This part hangs from a robot's turret and ends its rotation after a little more than a full turn: a fixed upright pin pushes it aside until it lies on a rubber pad. Measured from its horizontal pivot, a 20 mm pin with 42 mm between wall and head, the upright pin is 40 mm across, its top lies 107 mm below, and its 56 mm shoulder 140 mm below; the pads' faces lie 16 mm from the part's centre line when it has swung 34° to either side, and cover 81 to 131 mm along it. A crash brings about 110 kN, after which the upright pin, of S355, is to be the piece that bends; elsewhere in the turn the base passes 142 mm below the pivot, there is 30 mm of free radius round the pivot, and 1,500 are needed a year.

The upright pin must yield while this part stays straight, so it is 42CrMo4, bought quenched and tempered. A plain bar does the work: it is sawn from flat stock and drilled once.

The pads set the width at 32 mm, 16 to each side of the centre line. The thickness is 40 mm, which leaves 2 mm of play in the 42 mm gap. The bar reaches 134 mm below the pivot. Hanging straight it clears the base by 8 mm, and as it starts to swing its corner passes 5 mm above the upright pin's shoulder; swung 34°, its lower corner still reaches 13 mm below the pin's top.

There the pin's top edge meets the bar about 118 mm from the pivot. That lies within the pad's 81 to 131 mm, so the blow passes through the bar mainly in compression. The bar runs on for 20 mm above the pivot's axis, and its corners there swing on a 25.6 mm radius. The pivot hole is 20.25 mm, so the stop falls back freely.

The part in CadQuery (millimetres):

```python
"""Swing stop. The pivot's axis is z, from the face at the wall outward; x runs down the hanging bar."""

import cadquery as cq

P7 = 0.02
SWING_STOP, SWING_HEAD = (134, 32, 40), 20
SWING_PIN = [(20 + 2 * P7, 70), (30, 76)]

length, width, thick = SWING_STOP
stop = (
    cq.Workplane("XY", origin=(-SWING_HEAD, 0, 0))
    .box(length + SWING_HEAD, width, thick, centered=(False, True, False))
    # pivot hole
    .faces(">Z").workplane(origin=(0, 0, thick))
    .hole(round(SWING_PIN[0][0]) + 0.25)
)

result = stop
```
